- A second nut on a plunger's lead screw. A spring between it and the main nut takes the play out of the thread.
- Screw: stainless, M3 x 0.5, turning at up to about 3,500 rpm.
- Both nuts slide 75 mm in a straight pocket that must keep them from turning. From the screw's axis, one side wall is at 3.4 mm, the other at 5.6 mm and the floor at 3.3 mm. The fourth side is open.
- Spring: 5 mm outside, pushing with 6 N along the axis.
- At the top of the travel, 6.5 mm is left between the spring's seat and the pocket's end. The end meets the two side walls in rounds of 2 mm radius.
- Quantity: 240 a year.

The pocket already guides the main nut, so I let it hold this one too and need no extra key. The nut is a block 8.8 x 6.4 mm with its thread off centre. It clears both side walls and the floor by 0.1 mm, enough to slide and too little to turn.

It is 4 mm high, which gives eight threads for a load of only 6 N and leaves 2.5 mm to the pocket's end at the top of the stroke. The nut's top edges meet the rounds there sooner, so it can overrun by only 1.1 mm. Brass runs well on a stainless screw. I mill the block from bar and tap it M3, with 0.5 mm rounds on the upright edges.

The preload has a limit: a plunger force above 6 N in the wrong direction can still open the play.

The model, in FreeCAD:

```python
"""Preload nut. The screw's axis is z, and the pocket's floor lies toward -y. The nut is drawn at the bottom of its travel, where its underside is at z = 139.5."""

import FreeCAD as App
import Part
from FreeCAD import Vector


def middle(span):
    return (span[0] + span[1]) / 2


POCKET_U = (-3.4, 5.6)
POCKET_FLOOR = -3.3
PRELOAD_NUT_H = (139.5, 143.5)


def guided_nut(hs):
    """The head's pocket keeps it from turning."""
    length = POCKET_U[1] - POCKET_U[0] - 0.2
    width = -2 * POCKET_FLOOR - 0.2
    height = hs[1] - hs[0]
    block = Part.makeBox(length, width, height, Vector(POCKET_U[0] + 0.1, -width / 2, hs[0]))
    upright = [e for e in block.Edges if abs(e.CenterOfMass.z - middle(hs)) < 0.01]
    block = block.makeFillet(0.5, upright)
    return block.cut(Part.makeCylinder(3 / 2, height + 2, Vector(0, 0, hs[0] - 1)))


def make_preload_nut():
    return guided_nut(PRELOAD_NUT_H)


result = make_preload_nut()
Part.show(result)
```
